- Joins a robot's left foot to its leg and to the guide link that keeps the foot level.
- Datum: middle of the foot's top seat, x forward, z up; inner means toward the other leg.
- Seat: four M5 threads on the centre line, at x ±12 and ±36.
- Leg pivot at x -40, z 20: the leg's eye measures 26 over its bush flanges. Link pivot at x 40, z 12: the link runs 51.7 to the inner side of the leg's middle.
- Both pins are 8 mm, with a shoulder and an M6 end, and go in from the inner side.
- Loads: 450 N from the leg, 400 N from the link.
- The leg carries a 15 mm bar, its middle line 36 above the leg pivot and rising forward at 9 degrees; the eye, a 22 mm square bar, hangs from it. Over the foot, the leg leans up to 9.4 degrees forward and 10.6 back; keep 25 mm clear for a finger.
- Three a year.

Two pins that need support on both sides suggest a channel. Folded from 3 mm steel it is one piece, with no welds near the bores. It is 26.6 mm wide inside, which gives the leg's eye 0.6 mm of play.

The inner wall has 8 mm bores that carry the pins. The outer wall has 6.1 mm holes, so each pin's shoulder pulls up against it and the nut locks the pin. The link's load hangs outside both walls: at 400 N the inner wall carries about 900 N, and the outer one holds the pin's end with about 500 N the other way. On the 8 mm bore that is 37 N/mm², which is little for steel.

The rear ears have a radius of 12 mm. The front ears have only 9 mm and sit lower, under the rocking bar. With the leg leaning fully forward they leave 26 mm; ears as high and as large as the rear ones would leave about 15. The rear ears themselves stay 16 mm from the bar at every angle, being round about the pivot, so that gap never closes on a finger. The leg's eye fills only the middle of it: about 17 mm stay open behind the eye and 20 in front. Between the ears the walls drop to 16 mm. The base is 112 mm long, with four 5.5 mm holes for the M5 screws.

The model, in CadQuery:

```python
"""Left ankle bracket. A channel with an ear for each pin; the front ears are low, under the rocking leg. The pins come in through the inner wall, at -y, and are locked against the outer one."""

import cadquery as cq

ANKLE_Z = 70
PIVOT_GAP, PIVOT_DROP = 80, 8  # from the leg's pivot forward and down to the guide link's, the same at hip and ankle
LEAD_IN = 0.5
CLEAR = {3: 3.4, 4: 4.5, 5: 5.5, 6: 6.6}  # clearance holes for screws
PLATE = 3
SMALL_BUSH = (8, 12, 8, 16, 2)
PIN = SMALL_BUSH[0]
FOOT_TOP = 50
BRACKET_L, BRACKET_IN, BRACKET_LOW = 112, 26.6, 16  # ankle bracket: length, width inside, height between the ears
BRACKET_PINS, BRACKET_EARS = [(-PIVOT_GAP / 2, ANKLE_Z - FOOT_TOP), (PIVOT_GAP / 2, ANKLE_Z - FOOT_TOP - PIVOT_DROP)], (12, 9)  # ankle screw and link pin, and the radii of their ears
BRACKET_SCREWS = (-36, -12, 12, 36)
PIN_HOLE = 6.1
UP = (True, True, False)


def folded_channel(length, inside, height, thick):
    """A channel of sheet along x, folded to an inside radius of one thickness."""
    outer = cq.Workplane("XY").box(length, inside + 2 * thick, height, centered=UP).edges("|X and <Z").fillet(2 * thick)
    inner = (
        cq.Workplane("XY", origin=(0, 0, thick))
        .box(length, inside, height, centered=UP)
        .edges("|X and <Z")
        .fillet(thick)
    )
    return outer.cut(inner)


def bracket_wall():
    wall = cq.Workplane("XZ").rect(BRACKET_L, BRACKET_LOW, centered=(True, False)).extrude(BRACKET_IN, both=True)
    for (x, high), ear in zip(BRACKET_PINS, BRACKET_EARS):
        wall = wall.union(
            cq.Workplane("XZ")
            .moveTo(x - ear, 0)
            .lineTo(x - ear, high)
            .threePointArc((x, high + ear), (x + ear, high))
            .lineTo(x + ear, 0)
            .close()
            .extrude(BRACKET_IN, both=True)
        )
    return wall


high = ANKLE_Z - FOOT_TOP
bracket = folded_channel(BRACKET_L, BRACKET_IN, 2 * high, PLATE).intersect(bracket_wall())
for d, way in ((PIN, 1), (PIN_HOLE, -1)):
    bracket = bracket.cut(cq.Workplane("XZ").pushPoints(BRACKET_PINS).circle(d / 2).extrude(way * BRACKET_IN))
bracket = bracket.faces("<Y").edges(cq.selectors.RadiusNthSelector(0)).chamfer(LEAD_IN)
bracket = bracket.cut(
    cq.Workplane("XY").pushPoints([(x, 0) for x in BRACKET_SCREWS]).circle(CLEAR[5] / 2).extrude(PLATE)
)

result = bracket
```
